Two glowing eyes sit side by side on the flat top of a small robot's head, and one shape should serve left and right. Each holds a standard 5 mm LED that points forward, 16.7 mm from the head's middle and 5.25 mm above the top; the LED is 8.6 mm long with a flange 1 mm thick and 5.8 mm across, which stays behind the eye with the leads. Light should also show from the side and above. The head's roof is 2 mm thick, with holes for 2 mm screws from below, 4.5 and 11 mm from the middle, on the eye's centre line; the screws are 6 mm long. The other eye begins just across the middle, and there are 12 mm of room above the roof. There is no load beyond knocks. One robot a year takes two.

Clear acrylic lets the LED light the whole block, so the eye shows from the side and above as well as from the front. It is milled from plate: the outline is straight through, and two pieces a year justify no mould.

The block is 23.3 mm long, 10.5 mm high and 9 mm deep. The chamfer opens the LED's hole to 6.2 mm at the back, so the flange sinks 0.2 mm into it, and the dome ends 1.2 mm short of the front face, out of the way of knocks. Its hole is 5.2 mm, which leaves 0.1 mm all round for glue.

Two blind M2 threads come up from below, 4.8 mm deep. The screws reach 4 mm into them, and the front stays clean. The nearer thread keeps 2 mm of acrylic to the LED's hole.

The block starts 0.9 mm from the head's middle, which leaves 1.8 mm between the eyes. Front and back are alike, so the same piece turned half round is the other eye. The top slopes down toward the middle.

The part in CadQuery (millimetres):

```python
"""Eye."""

import math
import cadquery as cq

SNUG = 0.1
BREAK = 0.5
PITCH = {1.6: 0.35, 2: 0.4, 3: 0.5}
EYE_X = 16.7
EYE_IN = 0.9
EYE_OUT = 24.2
EYE_H = 10.5
EYE_DEPTH = 9
LED_D = 5


def tapped(d, depth):
    """A blind thread, with its drilled end and point."""
    drill = d - PITCH[d]
    end = depth + 3 * PITCH[d]
    return (
        cq.Workplane("XZ")
        .polyline([(0, 0), (d / 2, 0), (d / 2, depth), (drill / 2, depth), (drill / 2, end), (0, end + 0.3 * drill)])
        .close()
        .revolve(360, (0, 0), (0, 1))
    )


EYE_SCREWS = [(4.5, 0), (11, 0)]

# The sloping top runs tangent to a corner of radius 3 and one of radius 1
slope = math.asin((3 - 1) / (12 - (EYE_IN + 1)))
sin, cos = math.sin(slope), math.cos(slope)

eye = (
    cq.Workplane("XZ")
    .moveTo(EYE_IN, 0)
    .lineTo(EYE_OUT - 2, 0)
    .tangentArcPoint((EYE_OUT, 2), relative=False)
    .lineTo(EYE_OUT, EYE_H - 2)
    .tangentArcPoint((EYE_OUT - 2, EYE_H), relative=False)
    .lineTo(12, EYE_H)
    .tangentArcPoint((12 - 3 * sin, EYE_H - 3 + 3 * cos), relative=False)
    .lineTo(EYE_IN + 1 - sin, EYE_H - 3 + cos)
    .tangentArcPoint((EYE_IN, EYE_H - 3), relative=False)
    .close()
    .moveTo(EYE_X, EYE_H / 2)
    .circle(LED_D / 2 + SNUG)
    .extrude(EYE_DEPTH / 2, both=True)
    .faces("|Y")
    .edges()
    .chamfer(BREAK)
)

for x, y in EYE_SCREWS:
    eye = eye.cut(tapped(2, 4.8).translate((x, y, 0)))

result = eye
```
